- Lower left quarter of a delivery robot's nose: bumper, lamp carrier and weather cover.
- Datum: ground amid the wheels; X forward, Y left, Z up.
- Joins a right half at Y 0 and an upper half at Z 297.
- Seals on foam, 8 mm wide, along the edge of a front wall at X 231.2; the foam is squeezed to 2 mm.
- Stands on a ledge at Z 158. An M5 screw enters from below at X 246, Y 150.
- Lamps 84 × 27 × 16 mm, front faces at X 341, Y 0 (half of it here) and X 306, Y 196, turned 18° outward; Z 187. M3 screws from behind, 30 mm either side of centre.
- Half of a 2 mm mouth panel, 98 × 32 mm, centred at about X 348, Z 256 and facing 10° downward.
- Half of a status lamp in that panel, 3 mm below its centre. The lamp's body, 19 × 9 mm, reaches 8 mm back from the panel.
- A drain hose of 8 mm bore comes down at X 301, Y 32.
- Stay within X 365, Y 250.
- Rain, light knocks.
- 20 a year.

Lamp pockets at two angles, a hose spigot and a screw boss behind a curved skin suit powder printing, and 20 a year don't justify a mould. I sinter it in PA12, then fill and paint it. A chin in one piece would be over 490 mm wide, more than most powder beds take, so the joint at Y 0 also serves the printer.

The wall is about 3 mm, but 6 mm along the bumper's side and 1.7 mm above and below the outer lamp's pocket. Flanges 3 mm thick give the glue its area at the upper joint and press on the foam at the back. Two 4 mm pegs on top and two 4.5 mm holes at the middle joint line up the neighbours while the glue sets.

Each 84 mm lamp has 0.3 mm of play round it and sits on a 4 mm seat. The status lamp's body has 1 mm round it, in a window behind the mouth panel. The ledge screw gets a boss of 16 mm with a 6 mm hole for a threaded insert. The hose pushes onto an 8.4 mm spigot that opens through the bottom. An 8 mm hole takes a drain for the nose itself.

The model, in CadQuery:

```python
"""Left chin."""

import math
import cadquery as cq

TUBE = 20
FRAME_FRONT = 230
FRAME_HALF = 239
BASE_Z = 158
FRAME_TOP = 550
SHEET = 1.2
FLOOR_T = 1.5
BODY_FRONT = FRAME_FRONT + SHEET
BODY_TOP = FRAME_TOP + SHEET
FLOOR_Z = BASE_Z - FLOOR_T
CLEAR = {2.2: 2.4, 3: 3.4, 4: 4.5, 5: 5.5, 8: 9}  # clearance holes
LEAD_IN = 0.5
CHIN_DRAIN = (260, 60)
DRAIN_HOLE = 8
SEAM_Z, SEAM_GROOVE, NOSE_HALF, BUMPER_HALF, NOSE_WALL, NOSE_CORNER = 297, 0.7, 243, 246, 3, 10
CHIN_ROWS = [(BASE_Z, 314, 275, BUMPER_HALF, 0), (170, 324, 281, BUMPER_HALF, 6), (200, 331, 287, BUMPER_HALF, 3), (208, 342, 294, BUMPER_HALF, 3), (218, 343, 294, BUMPER_HALF, 3), (226, 341, 290, NOSE_HALF, 3), (SEAM_Z, 355, 306, NOSE_HALF, 0)]
JOINT_FLANGE, JOINT_T = 12, 3  # bonded joints of the four prints
PEG_D = 4
PEG_PLAY = 0.5
SEAM_PEGS = [(245, 235.5), (344.5, 60)]
CHIN_PEGS = [(280, 165.5), (345, 285)]
NOSE_GAP, NOSE_GASKET_W = 2, 8  # the nose stands on its bosses, and squeezes its gasket by a third
NOSE_BACK = BODY_FRONT + NOSE_GAP
CHIN_SCREW = (246, 150)
NOSE_BOSS_D = 16
NOSE_BOSS_L = 14
HOSE = (301, 32)
SPIGOT_D = 8.4
SPIGOT_BORE = 4
SPIGOT_L = 12
CHEEK_RIB = [(NOSE_BACK, 222, 0), (NOSE_BACK, 286, 0), (241, 286, 4), (247, 232, 14), (274, 222, 0)]
VISOR_X = 367
MOUTH_X, MOUTH_Z, MOUTH_LEAN, MOUTH_T = 348, 256, 10, 2
MOUTH = [(-56, 15, 5), (-24, -17, 30), (24, -17, 30), (56, 15, 5)]
TONGUE_W, TONGUE_H, TONGUE_DROP = 38, 15, 3
LAMP_L, LAMP_H, LAMP_DEEP, LAMP_Z, LAMP_SCREW = 84, 27, 16, 187, 30
LAMPS = [(341, 0, 0), (306, 196, 18)]  # middle of the front face, and its turn
LID_GAP = 8
PLATE_Z = BODY_TOP + LID_GAP


def block(x0, x1, y0, y1, z0, z1):
    return cq.Workplane(origin=(x0, y0, z0)).box(x1 - x0, y1 - y0, z1 - z0, centered=False)


def disc(place, d, z0, z1):
    return cq.Workplane(origin=(*place, z0)).circle(d / 2).extrude(z1 - z0)


def prism(outline, plane, offset, depth):
    return cq.Workplane(plane).workplane(offset=offset).placeSketch(outline).extrude(depth)


def rounded(corners):
    """A polygon through (x, y, corner radius)."""
    points = [c[:2] for c in corners]
    outline = cq.Sketch().polygon(points + points[:1])
    for x, y, radius in corners:
        if radius:
            outline = outline.reset().vertices(cq.selectors.NearestToPointSelector((x, y, 0))).fillet(radius)
    return outline.reset()


def rounded_rect(length, width, radius):
    return cq.Sketch().rect(length, width).vertices().fillet(radius).reset()


def bowed(back, middle, corner, half, radius):
    """A plan with a square back and a bowed front."""
    return (
        cq.Sketch()
        .segment((corner, -half), (back, -half))
        .segment((back, half))
        .segment((corner, half))
        .arc((middle, 0), (corner, -half))
        .assemble()
        .vertices(">X")
        .fillet(radius)
        .reset()
    )


def nose_loft(rows, back, radius, ruled):
    sections = [bowed(back, *row[1:4], radius).wires().val().moved(cq.Location((0, 0, row[0]))) for row in rows]
    return cq.Workplane(obj=cq.Solid.makeLoft(sections, ruled))


def nose_skin(rows):
    """Lofted straight from row to row, and round each crease; the left half."""
    mix = lambda a, b, t: [p + (q - p) * t for p, q in zip(a[:4], b[:4])]
    stretches, start = [], rows[0][:4]
    for before, row, after in zip(rows, rows[1:], rows[2:]):
        into, out = mix(row, before, row[4] / (row[0] - before[0])), mix(row, after, row[4] / (after[0] - row[0]))
        stretches += [[start, into], [into, mix(mix(into, out, 0.5), row, 0.5), out]]
        start = out
    stretches.append([start, rows[-1][:4]])
    lofts = [nose_loft(sections, BODY_FRONT - 20, NOSE_CORNER, len(sections) == 2).val() for sections in stretches]
    skin = cq.Workplane(obj=lofts[0].fuse(*lofts[1:]).clean())

    # the seam between face and chin
    inside = bowed(BODY_FRONT - 10, *(v - SEAM_GROOVE for v in rows[-1][1:4]), NOSE_CORNER)
    groove = block(
        BODY_FRONT - 30, VISOR_X, -BUMPER_HALF - 5, BUMPER_HALF + 5, SEAM_Z - SEAM_GROOVE, SEAM_Z + SEAM_GROOVE
    ).cut(prism(inside, "XY", SEAM_Z - SEAM_GROOVE, 2 * SEAM_GROOVE))
    return skin.cut(groove).intersect(block(NOSE_BACK, VISOR_X + 20, 0, BUMPER_HALF + 20, 0, SEAM_Z + 20))


def nose_room(rows):
    """The hollow behind those rows, open at the back and at the seam."""
    inner = []
    for k, (z, middle, corner, *_) in enumerate(rows):
        slopes = [abs(b[2] - a[2]) / (b[0] - a[0]) for a, b in zip(rows, rows[1:])][max(k - 1, 0):k + 1]
        wall = NOSE_WALL * min(1.1 * math.hypot(1, max(slopes)), 1.8)
        inner.append((z, middle - wall, corner - wall, NOSE_HALF - NOSE_WALL))
    for k, way in ((0, 1), (-1, -1)):
        end, near = inner[k], inner[k + way]
        z = SEAM_Z - way if end[0] == SEAM_Z else end[0] + way * NOSE_WALL
        inner[k] = [a + (b - a) * (z - end[0]) / (near[0] - end[0]) for a, b in zip(end, near)]
    return nose_loft(inner, BODY_FRONT - 5, NOSE_CORNER - NOSE_WALL, True)


def seam_flange():
    z, middle, corner, half, _ = CHIN_ROWS[-1]
    opening = bowed(BODY_FRONT - 20, middle - JOINT_FLANGE, corner - JOINT_FLANGE, half - JOINT_FLANGE, NOSE_CORNER)
    return block(BODY_FRONT - 10, VISOR_X, -BUMPER_HALF, BUMPER_HALF, z - JOINT_T, z + 2).cut(
        prism(opening, "XY", z - JOINT_T, JOINT_T + 2)
    )


def back_flange():
    """What bears on the gasket."""
    front = NOSE_BACK + JOINT_T
    back = front - JOINT_FLANGE
    inset = NOSE_GASKET_W + NOSE_GAP
    return block(back, front, -BUMPER_HALF, BUMPER_HALF, FLOOR_Z, PLATE_Z).cut(
        block(back, front, inset - FRAME_HALF, FRAME_HALF - inset, BASE_Z + inset, FRAME_TOP - inset)
    )


def middle_flange(profile):
    return cq.Workplane("XZ").polyline(profile).close().extrude(JOINT_T, both=True)


def seat_plane(origin, x_dir, normal, depth):
    return cq.Workplane(cq.Plane(origin, x_dir, normal)).workplane(offset=-depth).plane


HOSE_Z0 = BASE_Z + NOSE_WALL + 1
LEAN = math.radians(MOUTH_LEAN)
MOUTH_PLANE = seat_plane((MOUTH_X, 0, MOUTH_Z), (0, 1, 0), (math.cos(LEAN), 0, -math.sin(LEAN)), MOUTH_T)
LAMP_PLANES = [
    seat_plane((x, y, LAMP_Z), (-math.sin(a), math.cos(a), 0), (math.cos(a), math.sin(a), 0), LAMP_DEEP)
    for x, y, a in ((x, y, math.radians(turn)) for x, y, turn in LAMPS)
]
LAMP_SEAT = 4


def mouth_outline(grow):
    return cq.Sketch().face(rounded(MOUTH).wires().val().offset2D(grow)[0])


def chin():
    bottom = CHIN_ROWS[0][0]
    room = (
        nose_room(CHIN_ROWS)
        .cut(seam_flange())
        .cut(back_flange())
        .cut(disc(CHIN_SCREW, NOSE_BOSS_D, bottom, bottom + NOSE_BOSS_L))
        .cut(disc(HOSE, SPIGOT_D, bottom, HOSE_Z0 + SPIGOT_L))
        .cut(middle_flange([(BODY_FRONT + 10, bottom), (VISOR_X, bottom), (VISOR_X, SEAM_Z + 2), (343, SEAM_Z + 2), (330, 226), (318, 205), (305, bottom + JOINT_FLANGE), (BODY_FRONT + 10, bottom + JOINT_FLANGE)]))
        .cut(prism(mouth_outline(NOSE_WALL), MOUTH_PLANE, -NOSE_WALL, 12))
    )
    for seat in LAMP_PLANES:
        room = room.cut(cq.Workplane(seat).workplane(offset=-LAMP_SEAT).rect(LAMP_L + 6, LAMP_H + 4).extrude(20))

    # the raised edge that runs from the bumper up each cheek
    rib = prism(rounded(CHEEK_RIB), "XZ", -(NOSE_HALF + 0.5) - 2, 4)

    shell = nose_skin(CHIN_ROWS).union(rib).cut(room)
    shell = shell.cut(prism(mouth_outline(0.3), MOUTH_PLANE, 0, 10))
    tongue = rounded_rect(TONGUE_W / 2 + 2, TONGUE_H - 4, 2).moved(cq.Location((0, -TONGUE_DROP, 0)))
    shell = shell.cut(prism(tongue, MOUTH_PLANE, 1, -20))
    for seat in LAMP_PLANES:
        shell = shell.cut(prism(rounded_rect(LAMP_L + 0.6, LAMP_H + 0.6, 4), seat, 0, LAMP_DEEP + 4))
        screws = (
            cq.Workplane(seat)
            .workplane(offset=1)
            .pushPoints([(-LAMP_SCREW, 0), (LAMP_SCREW, 0)])
            .circle(CLEAR[3] / 2)
            .extrude(-LAMP_SEAT - 2)
        )
        # for its lead
        lead = cq.Workplane(seat).workplane(offset=1).center(LAMP_SCREW / 2, 0).circle(3).extrude(-LAMP_SEAT - 2)
        shell = shell.cut(screws).cut(lead)
    return (
        shell.cut(disc(HOSE, SPIGOT_BORE, bottom, HOSE_Z0 + SPIGOT_L))
        .cut(disc(CHIN_DRAIN, DRAIN_HOLE, bottom, bottom + NOSE_WALL))
        .cut(disc(CHIN_SCREW, 6, bottom, bottom + NOSE_BOSS_L - 2))
        .union(seam_pegs())
    )


def seam_pegs():
    return (
        cq.Workplane(origin=(0, 0, SEAM_Z))
        .pushPoints(SEAM_PEGS)
        .circle(PEG_D / 2)
        .extrude(JOINT_T - LEAD_IN)
        .faces(">Z")
        .edges()
        .chamfer(LEAD_IN)
    )


peg_holes = cq.Workplane("XZ").pushPoints(CHIN_PEGS).circle((PEG_D + PEG_PLAY) / 2).extrude(-JOINT_T)

result = chin().cut(peg_holes)
```
